The electrical box of a slope mower is a folded channel of 2 mm aluminium, 196 mm wide inside and 96 high overall. This part closes its rear end, and leads leave through five glands in it: 200 a year.

Seen from outside, these are M16, M16, M20, M20 and M16 from left to right. The M20 gland is 25 mm across flats and its locknut 26. Heights count from the floor's underside. Plugs on the circuit board inside stand up to 35 mm, and their leads must bend into the glands. Outside, the lid's skirt comes down to 80 mm, and a spanner has to reach every gland. The lid's foam gasket presses on the top edge at 96 mm. Rain, mud and vibration must not open the joint.

The channel is aluminium, so the end is too: 2 mm 5052, which welds well; one seam joins it to the floor and both sides. It measures 196 x 94 mm, stands on the floor, and has 2 mm radii at its lower corners to follow the channel's folds. Its straight top edge is level with the sides, so the gasket meets one plane.

All five glands sit at 62 mm. An M20 gland then reaches up to 76.4 mm over its corners, 4 mm under the lid's skirt. Inside, its locknut ends at 47 mm, 12 mm above the plugs. The leads have 27 mm to bend, from the plugs' tops to the glands' axes.

They are 38 mm apart. Between the corners of two M20 locknuts that leaves 8 mm for a socket. The holes have 0.4 mm of play, 16.4 and 20.4 mm. Laser cutting makes them with the outline, and the plate is powder coated with the box.

The part in build123d (millimetres):

```python
"""Box rear, drawn lying flat as seen from outside: y is the height over the floor's underside, and z = 2 is the outer face."""

import math
from build123d import *

BOX_W = 200
BOX_H = 96
BOX_T = 2
GLAND_Z, GLAND_STEP, GLAND_PLAY = 62, 38, 0.4  # a lead rises from its plug and bends into them; a socket spanner goes between them and under the lid's skirt
SIDE_GLANDS, REAR_GLANDS = ([(d, (k - 2) * GLAND_STEP) for k, d in enumerate(row)] for row in ((20, 20, 16, 20, 16), (16, 16, 20, 20, 16)))  # thread and place


def outline(corners):
    """A face through corners (x, y), or (x, y, radius) where the corner is rounded."""
    points, runs = [Vector(c[0], c[1]) for c in corners], []
    for k, (corner, point) in enumerate(zip(corners, points)):
        if len(corner) < 3 or not corner[2]:
            runs.append([point])
            continue
        back, ahead = (points[k - 1] - point).normalized(), (points[(k + 1) % len(points)] - point).normalized()
        half = math.radians(back.get_angle(ahead)) / 2
        reach = corner[2] / math.tan(half)
        runs.append([point + back * reach, point + (back + ahead).normalized() * (corner[2] / math.sin(half) - corner[2]), point + ahead * reach])
    edges = []
    for run, following in zip(runs, runs[1:] + runs[:1]):
        if len(run) == 3:
            edges.append(Edge.make_three_point_arc(*run))
        if (following[0] - run[-1]).length > 1e-5:
            edges.append(Edge.make_line(run[-1], following[0]))
    face = Face(Wire(edges))
    return face if face.normal_at().Z > 0 else -face


def holes(d, spots, plane=Plane.XY, depth=30):
    """Round holes through the sheet that lies on plane."""
    add([Solid.make_cylinder(d / 2, depth + 1, Plane(plane.from_local_coords((*spot, -1)), plane.x_dir, plane.z_dir)) for spot in spots], mode=Mode.SUBTRACT)


openings = [(d + GLAND_PLAY, (y, GLAND_Z)) for d, y in REAR_GLANDS]

y = BOX_W / 2 - BOX_T
with BuildPart() as end:
    extrude(outline([(-y, BOX_T, BOX_T), (y, BOX_T, BOX_T), (y, BOX_H), (-y, BOX_H)]), BOX_T)
    for d, spot in openings:
        holes(d, [spot])

result = end.part
```
